- Grips one pin of a C14 plug inside a mains outlet and carries its current to the wiring behind. The same piece serves all three pins.
- Three per outlet, sixteen outlets: 192,000 a year.
- Datum: the pin's axis; y back from the panel's front, in mm.
- Pin: 2 thick, 4 high.
- Chamber: 6.2 wide, 5.6 high, closed in front at y 0. Behind y 17.6 it widens to a pocket reaching 5.1 above the axis and 4.4 below; that step takes the pull. A cap stops the piece at y 23.7.
- Rear connection: an IEC 61210 tab, 4.8 × 0.8 with detent hole, centred 2.4 left of the axis and 0.8 below, ending at y 36. A push-on terminal or a soldered bar fits on it.
- All three together must hold a plug with 10 to 50 N.
- 10 A continuous, in air warmed by the equipment.

The tab standard fixes the strip at 0.8 mm, so the spring must work at that thickness. Phosphor bronze, tinned, serves as spring and conductor in one piece from a progressive die.

Two leaves 4.8 mm high close to 0.9 mm, and the pin spreads each by 0.54 mm. With a rigid root at y 18 the force is 3 x 110,000 x 0.205 x 0.54 / 12.2³ = 20 N, and the stress 20 x 12.2 / 0.512 = 480 MPa, an upper bound that calls for spring temper. The real root yields, because a web joins the leaves along one edge only. The estimate is 10.5 N a leaf, still to be tested: 17 N for a whole plug at a friction of 0.27.

The web's front edge meets the chamber's step and takes the pull. It runs into the leaves in a 1 mm radius. Bends have an inner radius of 1.6 mm, twice the thickness. The tips flare out by 25° to let the pin in, and the tab runs on from one leaf.

CAD program (OpenSCAD, mm):

```openscad
// Contact.

$fn = 96;
EPS = 0.01;

FLANGE_T = 2;
BOSS_L = 18;
WALL = 1.6;
FLOOR_BACK = BOSS_L - FLANGE_T + WALL;
CAP_Y = 25.5;
SEAT_H = 1.8;
STRIP = 0.8;
STRIP_R = 1.6;
CHANNEL_W = 5.6;
LEAF_H = 4.8;
ROOT_R = 1;
// where the web ends and begins, and the leaves turn in
CONTACT_BACK = CAP_Y - SEAT_H;
CHANNEL_Y = FLOOR_BACK + 0.4;
KNEE_Y = 16.4;
// the leaves close to 0.9, and each presses a pin of 2 with 10.5 N
LEAF_L = 11;
LEAF_ANGLE = 8.4;
FLARE_L = 2;
FLARE_ANGLE = 25;
// IEC 61210 push-on tab 4.8 x 0.8, with its detent hole
TAB_W = 4.8;
TAB_Y = [22, 36];
TAB_BEVEL = 0.8;
TAB_HOLE = 1.3;
TAB_HOLE_IN = 3.8;
// it runs on from one leaf
TAB_X = (CHANNEL_W - STRIP) / 2;
TAB_DROP = 0.8;
BUS_Y = TAB_Y[1] - TAB_HOLE_IN;

function unit(v) = v / norm(v);
function reverse(list) = [for (i = [len(list) - 1:-1:0]) list[i]];

// The middle of a contact's leaf: channel, knee, the point that touches the pin, and tip.
function leaf_line() =
    let (
        knee = [TAB_X, KNEE_Y],
        touch = knee - LEAF_L * [sin(LEAF_ANGLE), cos(LEAF_ANGLE)],
        tip = touch + FLARE_L * [sin(FLARE_ANGLE), -cos(FLARE_ANGLE)]
    )
    [[TAB_X, CONTACT_BACK], knee, touch, tip];

// The corners of one side of the leaf, at an offset from its middle toward the pin.
function leaf_side(offset) =
    let (
        line = leaf_line(),
        normals = [for (i = [0:2]) let (d = unit(line[i + 1] - line[i])) [d.y, -d.x]]
    )
    [for (i = [0:3])
        let (m = normals[max(i - 1, 0)], n = normals[min(i, 2)])
        line[i] + (m + n) * (offset / (1 + m * n))];

// The arc of radius r that rounds corner b between a and c.
function fillet(a, b, c, r) =
    let (
        u = unit(a - b),
        v = unit(c - b),
        half = acos(u * v) / 2,
        w = unit(u + v),
        centre = b + w * r / sin(half),
        middle = atan2(-w.y, -w.x),
        sweep = sign(cross(u, v)) * (90 - half),
        steps = 12
    )
    [for (i = [0:steps])
        let (t = middle + sweep * (1 - 2 * i / steps))
        centre + r * [cos(t), sin(t)]];

// One side of the leaf, rounded at the knee and at the touch point.
function round_side(p, knee_r, touch_r) = concat(
    [p[0]],
    fillet(p[0], p[1], p[2], knee_r),
    fillet(p[1], p[2], p[3], touch_r),
    [p[3]]
);

module leaf() {
    inner = round_side(leaf_side(STRIP / 2), STRIP_R, STRIP_R + STRIP);
    outer = round_side(leaf_side(-STRIP / 2), STRIP_R + STRIP, STRIP_R);
    linear_extrude(LEAF_H, center = true)
        polygon(concat(inner, reverse(outer)));
}

// the web bends over from leaf to leaf
bend_r = STRIP_R + STRIP;
bend_x = CHANNEL_W / 2 - bend_r;

// One face of the web, with feet that sink into the leaves.
function arch(r) = concat(
    [[bend_x + r, -EPS]],
    [for (t = [0:360 / $fn:90]) [bend_x + r * cos(t), r * sin(t)]],
    [for (t = [90:360 / $fn:180]) [-bend_x + r * cos(t), r * sin(t)]],
    [[-bend_x - r, -EPS]]
);

module channel() {
    translate([0, CONTACT_BACK, LEAF_H / 2])
        rotate([90, 0, 0])
            linear_extrude(CONTACT_BACK - CHANNEL_Y + ROOT_R)
                polygon(concat(arch(bend_r), reverse(arch(STRIP_R))));
}

// the web runs out into the leaves in a radius
module root() {
    translate([0, 0, LEAF_H / 2])
        rotate([90, 0, 90])
            linear_extrude(2 * CHANNEL_W, center = true)
                offset(r = ROOT_R)
                    offset(delta = -ROOT_R)
                        square([CHANNEL_Y, LEAF_H / 2 + CHANNEL_W]);
}

module tab() {
    translate([-TAB_X - STRIP / 2, 0, -TAB_DROP])
        rotate([90, 0, 90])
            linear_extrude(STRIP)
                difference() {
                    polygon([
                        [TAB_Y[0], -TAB_W / 2],
                        [TAB_Y[1] - TAB_BEVEL, -TAB_W / 2],
                        [TAB_Y[1], -TAB_W / 2 + TAB_BEVEL],
                        [TAB_Y[1], TAB_W / 2 - TAB_BEVEL],
                        [TAB_Y[1] - TAB_BEVEL, TAB_W / 2],
                        [TAB_Y[0], TAB_W / 2]
                    ]);
                    translate([BUS_Y, 0])
                        circle(d = TAB_HOLE);
                }
}

module contact() {
    union() {
        leaf();
        mirror([1, 0, 0])
            leaf();
        difference() {
            channel();
            root();
        }
        tab();
    }
}

contact();
```
